Opponents of a 3 kg sumo robot run up against this guard and may load it with 30 N anywhere, including downward at x 122, z 78 (x back from the blade's edge, y from the middle, z up from the ring). It stands on a sheet floor at z 12, where M3 screws come up at x 45, y ±35 and ±90, and closes the front of side walls that lean in by 15°, with outer faces at y ±90.9 at z 47. Behind it are a deck edge at x 79, z 35–37, three sensors with lenses 17 x 7 mm at x 88, z 42.8, y 0 and ±53, the outer two looking 15° outward, in cases that reach up to z 48.5 and, at the inner corners of the outer two, forward to x 84.2, and a controller at x 103–120 whose middle reaches z 71.6 and needs cover from above, while its pins at y -17 to -21 reach z 77.7; it comes off whenever the battery is changed, 300 are made a year, and they are used indoors.

Because it comes off often, the guard is one piece with four threads in its foot: 1.5 mm S355, laser-cut, bent three times and powder-coated. The sheet gives each M3 screw three turns, enough for a cover.

From the foot a ramp rises at 50° and a band at 75°, clear of the deck and the sensors. The outline narrows to follow the side walls.

A tongue folds back from the band at 10° over the controller, with almost 3 mm of air above the highest part of its middle. The triangle cut in it leaves 10.6 mm of width. With 30 N at x 122 this gives 30 x 19.2 / 3.96 mm³ = about 145 MPa, against a yield of 355.

Three windows run through the bend between ramp and band, in front of the lenses. The outer two are skewed and sit about 2 mm outside their sensors' centres, where the turned beams pass. Five more triangles are cut in the band.

CAD program (build123d, mm):

```python
"""Front armour. The foot's underside lies on z = 0."""

from collections import namedtuple
from math import radians, sin, tan
from build123d import *

SIDES = (-1, 1)  # left, right
WIDTH = 199.5  # of the whole robot, which with its powder coat passes the class's 200 mm gauge; here it only sets the length of the lines that section the bends
PLATE = 2.5
SHEET = 1.5
INSIDE_R = {PLATE: PLATE, SHEET: 1.5 * SHEET}  # of bends, by thickness; the sheet is S355
OUTSIDE_R = {t: r + t for t, r in INSIDE_R.items()}
K_FACTOR = {t: 0.38 if r <= t else 0.43 for t, r in INSIDE_R.items()}
M3 = 3
BASE_Z = 8
BASE_TOP = BASE_Z + PLATE
FLOOR_TOP = BASE_TOP + SHEET
FOOT_FRONT, FOOT_BACK, FOOT_Y = 35, 53.5, 99.3
FOOT_TOP = FLOOR_TOP + SHEET
FOOT_SCREWS = [(45, y) for y in (-90, -35, 35, 90)]  # each has three turns of thread in the foot, which outlast the screw
RAMP, KNEE_Z, KNEE_Y = 50, 47, 90.8
BAND, BAND_L, BAND_Y = 75, 23.5, 85.3
TONGUE, TONGUE_FOLD, TONGUE_L = 10, 26, 36.5  # a guard, not a handle: good for 40 N at its tip
TONGUE_FLARE, TONGUE_ROOT, TONGUE_TIP, TONGUE_R = (24, 9.5), 12.7, 9.7, 5
WINDOW_Z, WINDOW_OVER = 35.7, 0.5  # the windows run through the knee's bend
MID_WINDOW, OUTER_WINDOW, OUTER_WINDOW_SKEW = (14.3, 9.7), (44, 72), 4.8
TOOTH_W, TOOTH_H, TOOTH_PITCH, TOOTH_COUNT, TOOTH_ON_BAND, TOOTH_ON_TONGUE = 13.5, 11.3, 35.5, 5, 8.7, 14.7


def row(count, pitch):
    """Evenly spaced places about 0."""
    return [(i - (count - 1) / 2) * pitch for i in range(count)]


def nearest(items, points):
    """The corner or edge nearest to each point."""
    return [items.sort_by_distance(p)[0] for p in points]


Bend = namedtuple("Bend", "start end angle")


def allowance(angle, t):
    return radians(abs(angle)) * (INSIDE_R[t] + K_FACTOR[t] * t)


def setback(angle, radius):
    return radius * tan(radians(abs(angle)) / 2)


def deduction(angle, t, radius):
    """What the flat is shorter than two legs that are measured to their corner on the face of that radius."""
    return 2 * setback(angle, radius) - allowance(angle, t)


def fold(flat, t, bends):
    """The flat pattern, t thick above z = 0, folded along its bends; these are listed from the fixed panel outward."""
    frames, zones = [], []
    for bend in bends:
        along, width = Vector(bend.end) - Vector(bend.start), allowance(bend.angle, t)
        frames.append(Location(Plane((Vector(bend.start) + Vector(bend.end)) / 2, x_dir=(-along.Y, along.X, 0), z_dir=(0, 0, 1))))
        zones.append(frames[-1] * Face.make_rect(width, along.length))
    panels = flat.cut(*zones).faces()
    places, solids = {}, []
    for bend, frame, zone in zip(bends, frames, zones):
        width = allowance(bend.angle, t)
        axis = (-width / 2, 0, OUTSIDE_R[t] if bend.angle > 0 else -INSIDE_R[t])
        turned = lambda f: Pos(axis) * Rot(0, -bend.angle * f, 0) * Pos(axis).inverse() * Pos(-width * f, 0, 0)
        strips = [frame.inverse() * strip for strip in (flat & zone).faces()]
        middle = strips[0].center().Y
        parent, child = (min(range(len(panels)), key=lambda i: panels[i].distance_to((frame * Pos(way * width, middle)).position)) for way in (-1, 1))
        start = places.setdefault(parent, Location()) * frame
        places[child] = start * turned(1) * frame.inverse()
        for strip in strips:
            sections = []
            for f in (i / 6 for i in range(7)):
                x = width * (f - 0.5)
                across = Edge.make_line((x * (1 - 1e-6), -WIDTH), (x * (1 - 1e-6), WIDTH))
                y0, y1 = sorted(v.Y for v in strip.intersect(across).vertices())
                sections.append(turned(f) * Wire.make_polygon([(x, y0, 0), (x, y1, 0), (x, y1, t), (x, y0, t)]))
            if abs(strip.area - width * strip.bounding_box().size.Y) < 1e-4:
                solids.append(start * Solid.revolve(Face(sections[0]), abs(bend.angle), Axis(axis, (0, -bend.angle, 0))))
            else:
                solids.append(start * Solid.make_loft(sections))
    solids += [places[i] * Solid.extrude(panel, (0, 0, t)) for i, panel in enumerate(panels)]
    return solids[0].fuse(*solids[1:], tol=1e-4).clean()


RAMP_L = (KNEE_Z - FOOT_TOP) / sin(radians(RAMP))
RAMP_0 = FOOT_BACK - deduction(RAMP, SHEET, INSIDE_R[SHEET])
BAND_0 = RAMP_0 + RAMP_L - deduction(BAND - RAMP, SHEET, INSIDE_R[SHEET])
TONGUE_0 = BAND_0 + TONGUE_FOLD - deduction(BAND - TONGUE, SHEET, OUTSIDE_R[SHEET])
ARMOUR_BENDS = [
    Bend((x, FOOT_Y), (x, -FOOT_Y), angle) for x, angle in (
        ((FOOT_BACK + RAMP_0) / 2, RAMP), ((RAMP_0 + RAMP_L + BAND_0) / 2, BAND - RAMP), ((BAND_0 + TONGUE_FOLD + TONGUE_0) / 2, TONGUE - BAND))]


def armour_flat():
    foot_end = ARMOUR_BENDS[0].start[0] + allowance(RAMP, SHEET) / 2
    knee = [ARMOUR_BENDS[1].start[0] + s * allowance(BAND - RAMP, SHEET) / 2 for s in (-1, 1)]
    rim, tip = BAND_0 + BAND_L, TONGUE_0 + TONGUE_L
    flare_y, flare_l = TONGUE_FLARE
    sill, lintel = RAMP_0 + (WINDOW_Z - FOOT_TOP) / sin(radians(RAMP)), BAND_0 + WINDOW_OVER
    with BuildSketch() as flat:
        with BuildLine():
            Polyline((FOOT_FRONT, 0), (FOOT_FRONT, FOOT_Y), (foot_end, FOOT_Y), (knee[0], KNEE_Y), (knee[1], KNEE_Y), (rim, BAND_Y), (rim, flare_y))
            TangentArc((rim, flare_y), (rim + flare_l, TONGUE_ROOT), tangent=(0, -1))
            Polyline((rim + flare_l, TONGUE_ROOT), (tip, TONGUE_TIP), (tip, 0))
            mirror(about=Plane.XZ)
        make_face()
        fillet(nearest(flat.vertices(), [(tip, s * TONGUE_TIP) for s in SIDES]), TONGUE_R)
        Polygon((sill, -MID_WINDOW[0]), (lintel, -MID_WINDOW[1]), (lintel, MID_WINDOW[1]), (sill, MID_WINDOW[0]), align=None, mode=Mode.SUBTRACT)
        for s in SIDES:
            y0, y1 = sorted(s * y for y in OUTER_WINDOW)
            skew = s * OUTER_WINDOW_SKEW
            Polygon((sill, y0), (lintel, y0 - skew), (lintel, y1 - skew), (sill, y1), align=None, mode=Mode.SUBTRACT)
        with Locations(*[(BAND_0 + TOOTH_ON_BAND, y) for y in row(TOOTH_COUNT, TOOTH_PITCH)], (TONGUE_0 + TOOTH_ON_TONGUE, 0)):
            Polygon((0, -TOOTH_W / 2), (TOOTH_H, 0), (0, TOOTH_W / 2), align=None, mode=Mode.SUBTRACT)
    return flat.sketch


bent = fold(armour_flat(), SHEET, ARMOUR_BENDS)
with BuildPart() as armour:
    add(bent)
    with Locations(*FOOT_SCREWS):
        Cylinder(M3 / 2, 2 * SHEET, mode=Mode.SUBTRACT)

result = armour.part
```
